Three equal gears in a train turn two cleaning brushes in opposite directions at the motor's 300 rpm. Their shafts, 12 mm in diameter, are 72 mm apart. Measured along the shaft from the face of motor or bearing, a mounting plate fills 0 to 5 mm and has a 24 mm hole round each shaft; the shaft ends at 37 mm, has a 4 mm cross hole at 31 mm, and a cover closes the space at 44 mm. The motor gives 1 N m, 2.5 N m at its peak. Water gets in and grease would reach the teats, so the gears run dry. 6,000 are needed a year.

Equal gears at 72 mm centres must have a pitch diameter of 72 mm; module 2 with 36 teeth gives it. Running dry and wet calls for acetal, which needs no grease and doesn't rust.

At 2.5 N m the tooth force is 2.5 / 0.036 = 69 N. On a 12 mm face that is about 8 MPa at the tooth root, little for acetal. The teeth are thinned by 0.2 mm for play, since the plastic swells and warms.

The blank is turned from bar and then hobbed. A moulded gear would save time, but at 6,000 a year hobbing needs no tool of its own and keeps the teeth true. A 26 mm hub takes the 4 mm cross pin. On the other side a 17 mm hub passes through the plate and ends 0.6 mm short of the motor's face, so it cannot rub.

CAD program (build123d, mm):

```python
"""Brush gear. The face of motor or bearing is at z = 0, and the brief's distances from it run toward -z."""

import math
from functools import cache
from build123d import *

GEAR_MODULE = 2
GEAR_TEETH = 36
GEAR_W = 12
GEAR_PITCH = GEAR_MODULE * GEAR_TEETH
X, Y, Z = Vector(1, 0, 0), Vector(0, 1, 0), Vector(0, 0, 1)


def at_z(z):
    return Plane.XY.offset(z)


def polar(r, degrees):
    return Vector(r * math.cos(math.radians(degrees)), r * math.sin(math.radians(degrees)))


def corners(points, radii, closed):
    """A wire of straights through the points, with an arc in each corner that has a radius."""
    edges, spots = [], []
    for k, (p, r) in enumerate(zip(points, radii)):
        if r:
            a, b = (points[k - 1] - p).normalized(), (points[(k + 1) % len(points)] - p).normalized()
            half = math.radians(a.get_angle(b)) / 2
            spots.append((p + a * (r / math.tan(half)), p + (a + b).normalized() * (r / math.sin(half) - r), p + b * (r / math.tan(half))))
        else:
            spots.append((p,))
    for k, spot in enumerate(spots):
        ahead = spots[(k + 1) % len(spots)][0]
        if len(spot) == 3:
            edges.append(Edge.make_three_point_arc(*spot))
        if (closed or k < len(spots) - 1) and (ahead - spot[-1]).length > 1e-4:
            edges.append(Edge.make_line(spot[-1], ahead))
    return Wire(edges)


def outline(*points, r=0):
    """A face from its corners: (x, y), rounded by r, or (x, y, radius)."""
    if sum(a[0] * b[1] - a[1] * b[0] for a, b in zip(points, points[1:] + points[:1])) < 0:
        points = points[::-1]
    return Face(corners([Vector(p[:2]) for p in points], [p[2] if len(p) > 2 else r for p in points], True))


def turned(*points):
    """Half section (radius, z) to revolve about z."""
    return Plane.XZ * outline(*points)


def aim(at, way):
    """A place whose z axis points along way: for a screw, out of its head."""
    way = Vector(way).normalized()
    return Location(Plane(at, z_dir=way, x_dir=Y if abs(way.Y) < 1e-6 else X if abs(way.X) < 1e-6 else Z))


def holes(places, d, depth=15):
    """Round holes along z of each place, depth to either side of it."""
    with Locations(*places):
        Hole(d / 2, depth)


GEAR_Z = -25
GEAR_PIN = aim((-13, 0, GEAR_Z - 6), X)


def involute_gear(module, teeth, backlash=0.2):
    """Outline of a spur gear of 20 degrees, with a tooth on +x."""
    pitch = module * teeth / 2
    base, root = pitch * math.cos(math.radians(20)), pitch - 1.25 * module
    roll = lambda r: math.tan(a := math.acos(min(base / r, 1))) - a
    half = lambda r: math.degrees((math.pi * module / 2 - backlash) / (2 * pitch) + roll(pitch) - roll(r))
    radii, edges = (root, pitch - 0.3 * module, pitch + module), []
    for k in range(teeth):
        middle = 360 / teeth * k
        rise, fall = ([polar(r, middle + s * half(r)) for r in radii] for s in (-1, 1))
        edges += [Edge.make_three_point_arc(*rise), Edge.make_line(rise[2], fall[2]), Edge.make_three_point_arc(*fall[::-1]), Edge.make_line(fall[0], polar(root, middle + 360 / teeth - half(root)))]
    return Face(Wire(edges))


GEAR_GAP = 0.6  # between the end of its hub and the face of the motor
GEAR_BLANK = ((6.02, GEAR_Z - 12), (12.5, GEAR_Z - 12), (13, GEAR_Z - 11.5), (13, GEAR_Z), (GEAR_PITCH / 2 + GEAR_MODULE, GEAR_Z), (GEAR_PITCH / 2 + GEAR_MODULE, GEAR_Z + GEAR_W),
              (8.5, GEAR_Z + GEAR_W), (8.5, -GEAR_GAP), (6.02, -GEAR_GAP))


@cache
def make_brush_gear():
    with BuildPart() as gear:
        revolve(turned(*GEAR_BLANK))
        extrude(at_z(GEAR_Z - 20) * involute_gear(GEAR_MODULE, GEAR_TEETH), 60, mode=Mode.INTERSECT)
        holes([GEAR_PIN * Pos(0, 0, 13)], 4)
    return gear.part


result = make_brush_gear()
```
